A removable cover for the electrical end of a drone's battery box; 120 a year, in rain and spray.

- Datum: the box's front wall, x forward from it; y and z from the cover's middle.
- M4 nuts in the wall at (±105, ±53). A sponge gasket 5 mm wide and 3 mm thick lies on the wall and seals at 2 mm.
- Behind it stand two switches, 56 × 70 mm and 26 mm deep, at y = ±76.75, with thick leads between them.
- It carries a 24 GHz radar, 64 × 54 × 15 mm, at y = -52, z = -23, and a 50 mm loudspeaker at y = 50, z = -23. Both face forward.
- A stop button and a key switch, each for a 16 mm hole, sit on the left side at x = 35.5, z = 7 and -25.
- A cable duct 40 × 104 mm comes down into it from above, starting at x = 2. The duct's skirt reaches 5 mm past it at the front and sides, 0.3 mm above the cover's top, and keeps rain out of the gap. The cover goes on last, from the front.
- Three thin leads leave below, one at y = 0 and two at y = 68.

The radar must look through the cover, so it can't be metal. PA12 passes the beam and takes knocks. At 120 a year printing needs no tool, and pillars, slots and recesses cost nothing extra.

The shell is 48 × 230 × 126 mm with 2.5 mm walls. The depth lets the radar, stuck inside the front, stay 4.5 mm clear of the 26 mm switches.

At each screw a pillar runs back to the box wall. It is counterbored to leave 4 mm under the head, so short M4 × 10 screws do. The rim is cut back by 2 mm, so the pillars stop on metal just as the gasket reaches its sealing thickness.

The top is open toward the wall over the duct's width, with 0.3 mm of play, so the cover slides on from the front with the leads already plugged in. Five slots let the loudspeaker out. Two notches below pass the leads and drain any water.

The model, in CadQuery:

```python
"""Front cover."""

import cadquery as cq

GASKET_W = 5
BOX_X = (-225, 160)
COVER, COVER_Z, COVER_WALL, COVER_R = (48, 230, 126), -155, 2.5, 8
COVER_SCREWS = [(y, z) for y in (-105, 105) for z in (-53, 53)]
COVER_GAP = 2  # its gasket is squeezed to this
DUCT = (40, 104)
DUCT_PLAY = 0.3
SPEAKER_Y = 50
SENSOR_Z = -178
STOP_D = 16
STOP_X = 195.5
STOP_Z = -148
KEY_Z = -180
CLEAR = {3: 3.4, 4: 4.5, 5: 5.5, 6: 6.6}
CBORE = 9.5


def rounded(w, h, r, depth, spots=((0, 0),)):
    return cq.Workplane("YZ").pushPoints(spots).rect(w, h).extrude(depth).edges("|X").fillet(r)


COVER_SEAT = 4
DROP_Y = 68


def cover_ring():
    return rounded(*COVER[1:], COVER_R, COVER_GAP).cut(
        rounded(COVER[1] - 2 * GASKET_W, COVER[2] - 2 * GASKET_W, COVER_R - GASKET_W, COVER_GAP)
    )


def make_front_cover():
    """Radome over switches, radar and loudspeaker. It slides on last, under the duct's skirt, and its cable slots drain it; x runs forward from the wall."""
    depth, w, h = COVER
    duct = cq.Workplane("XY").box(
        COVER_GAP + DUCT[0] + DUCT_PLAY, DUCT[1] + 2 * DUCT_PLAY, h, centered=(False, True, False)
    )
    cover = (
        rounded(w, h, COVER_R, depth)
        .cut(rounded(w - 2 * COVER_WALL, h - 2 * COVER_WALL, COVER_R - COVER_WALL, depth - COVER_WALL))
        .union(rounded(16, 16, 6, depth - 1, COVER_SCREWS))
        .cut(cover_ring())
        .cut(duct)
    )
    cover = (
        cover.copyWorkplane(cq.Workplane("YZ", origin=(depth, 0, 0)))
        .pushPoints(COVER_SCREWS)
        .cboreHole(CLEAR[4], CBORE, depth - COVER_SEAT)
    )
    cover = (
        cover.copyWorkplane(cq.Workplane("YZ", origin=(depth, SPEAKER_Y, SENSOR_Z - COVER_Z)))
        .rarray(1, 6, 1, 5)
        .rect(30, 2.5)
        .cutBlind(-COVER_WALL)
    )
    cover = (
        cover.copyWorkplane(cq.Workplane("XZ", origin=(0, w / 2, 0)))
        .pushPoints([(STOP_X - BOX_X[1], z - COVER_Z) for z in (STOP_Z, KEY_Z)])
        .circle((STOP_D + 0.2) / 2)
        .cutBlind(COVER_WALL)
    )
    return (
        cover.copyWorkplane(cq.Workplane("XY", origin=(0, 0, -h / 2)))
        .pushPoints([(0, 0), (0, DROP_Y)])
        .rect(32, 10)
        .cutBlind(COVER_WALL)
    )


result = make_front_cover()
```
